Thumb button of a burette's dosing valve. At rest a spring must make it squeeze a rubber hose shut; pressed in, it lets titrant run. Datum: the hose's upright axis crosses the button's axis x, positive inward.

- Pocket in the housing: 19.2 × 10.2 at its inner end, about 20 × 11 where it opens, at x = −18.
- Hose: 9 outside, 5 bore, along z at x = 0. It must shut for walls of 1.8 to 2.2, and not be cut.
- Fixed pin, 3 across, along y at x = −6, just in front of the hose.
- Spring: 9.8 outside, 7.8 inside, 1.4 N/mm, 36 free, far seat at x = 22.5.
- Pressed 6 mm, it lets a new hose be threaded through.
- A screw's tip, at x = −30 on the axis, can also push it, and swings away downward about the pin.
- Yoke arms leave 25.4 of width in front.
- It can't fall out, and takes a push of 100 N. 5,000 a year.

It slides dry thousands of times, so I mould it in acetal. The hose passes through a window 15 mm wide in the shank, which leaves room for it to spread when flat. Behind the hose a round-nosed bar, 2.4 mm thick, stops 2.6 mm from the pin. That is 0.65 of two 2 mm walls, and between 0.59 and 0.72 over their tolerance.

Two slots, 9.4 mm long, run over the pin. Their rear ends meet it at the shut position, which limits the squeeze and keeps the button captive. The spring's seat is at x = 3.5, so it is 19 mm long at rest and gives 24 N.

Pressed 6 mm, the head lands on the housing before the slots run out, so 100 N goes into the housing. The gap is then 8.6 mm, and a 9 mm hose slips through.

The face is curved to 23.5 mm about the pin, so the screw's tip swings past with 0.5 mm to spare. The head is cored from below.

The part in build123d (millimetres):

```python
"""Button."""

from build123d import *

DRAFT = 0.6
PLAY = 0.2
BLOCK_FRONT = -18
PIN_X = -6
PIN_D = 3
HOSE_D = 9
HOSE_BORE = 5  # so narrow that the titrant drives the air ahead of it
BUTTON_FACE, BUTTON_W, BUTTON_H, STROKE = -29.5, 23, 14, 6
SHANK_W, SHANK_H, SHANK_END, BUTTON_WALL = 19, 10, 3.5, 2
WINDOW_FRONT, WINDOW_W, BAR_T = -15, 15, 2.4
BAR_X = PIN_X + PIN_D / 2 + 0.65 * (HOSE_D - HOSE_BORE)
SPRING_D = 9.8
SPRING_WIRE = 1
SPIGOT_D, SPIGOT_L, SPIGOT_T, SPIGOT_LEAD = SPRING_D - 2 * SPRING_WIRE, 4, 1.4, 2  # the button's spigot carries the spring in
YOKE_W = 32


def outline(points):
    """A closed sketch through (x, y) corners; a third number rounds that corner."""
    with BuildSketch() as sketch:
        Polygon(*[p[:2] for p in points], align=None)
        for x, y, radius in (p for p in points if len(p) == 3):
            fillet(sketch.vertices().sort_by_distance((x, y, 0))[0], radius)
    return sketch.sketch


def span(x0, x1, y0, y1, radius=0):
    """A rectangle between its limits."""
    corner = (radius,) if radius else ()
    return outline([(x0, y0, *corner), (x1, y0, *corner), (x1, y1, *corner), (x0, y1, *corner)])


def spigot(d):
    """A cross with a pointed end, along z, on which the spring sits."""
    with BuildPart() as cross:
        with BuildSketch():
            Rectangle(d, SPIGOT_T)
            Rectangle(SPIGOT_T, d)
        extrude(amount=SPIGOT_L)
        with BuildSketch(Plane.XZ):
            add(outline([(0, 0), (d / 2, 0), (d / 2, SPIGOT_L - SPIGOT_LEAD), (d / 2 - SPIGOT_LEAD, SPIGOT_L), (0, SPIGOT_L)]))
        revolve(mode=Mode.INTERSECT)
    return cross.part


def pin_slot():
    """Its rear end meets the pin when the hose is shut."""
    length = PIN_D + STROKE + 2 * PLAY
    with BuildSketch(Plane.XZ) as slot:
        with Locations((PIN_X + PIN_D / 2 - length / 2, 0)):
            SlotOverall(length, PIN_D + PLAY)
    return slot.sketch


back, plate = BLOCK_FRONT - STROKE, SHANK_END - BUTTON_WALL
with BuildPart() as button:
    # head: its face is curved about the pin, so that the spindle swings past it
    with BuildSketch():
        add(span(BUTTON_FACE - 1, back, -BUTTON_W / 2, BUTTON_W / 2, 0.6))
    extrude(amount=BUTTON_H / 2, both=True, taper=DRAFT)
    with Locations((PIN_X, 0, 0)):
        Cylinder(PIN_X - BUTTON_FACE, YOKE_W, rotation=(90, 0, 0), mode=Mode.INTERSECT)
    # shank, with the window for the hose
    with BuildSketch():
        add(span(back - 1, SHANK_END, -SHANK_W / 2, SHANK_W / 2, 0.6))
    extrude(amount=SHANK_H / 2, both=True, taper=DRAFT)
    with BuildSketch():
        add(span(WINDOW_FRONT, plate, -WINDOW_W / 2, WINDOW_W / 2, 0.6))
    extrude(amount=SHANK_H, both=True, taper=-DRAFT, mode=Mode.SUBTRACT)
    # pinch bar, round-nosed
    with BuildSketch(Plane.XZ):
        add(outline([(BAR_X, -BAR_T / 2, 1), (plate + 1, -BAR_T / 2), (plate + 1, BAR_T / 2), (BAR_X, BAR_T / 2, 1)]))
    extrude(amount=WINDOW_W / 2 + 1, both=True)
    # the spring's spigot
    with Locations(Location((SHANK_END - PLAY, 0, 0), (0, 90, 0))):
        add(spigot(SPIGOT_D))
    extrude(pin_slot(), SHANK_W, both=True, mode=Mode.SUBTRACT)
    # cored out from below, either side of a rib behind the spindle
    with BuildSketch(Plane.XY.offset(-BUTTON_H / 2)):
        add(span(BUTTON_FACE + BUTTON_WALL + 0.5, WINDOW_FRONT - BUTTON_WALL, BUTTON_WALL / 2 - 0.2, SHANK_W / 2 - BUTTON_WALL, 0.8))
        add(span(BUTTON_FACE + BUTTON_WALL + 0.5, back - BUTTON_WALL + 0.5, BUTTON_W / 4, BUTTON_W / 2 - BUTTON_WALL, 0.5))
        mirror(about=Plane.XZ)
    extrude(amount=(BUTTON_H + SHANK_H) / 2 - BUTTON_WALL + 0.2, taper=DRAFT, mode=Mode.SUBTRACT)

result = button.part
```
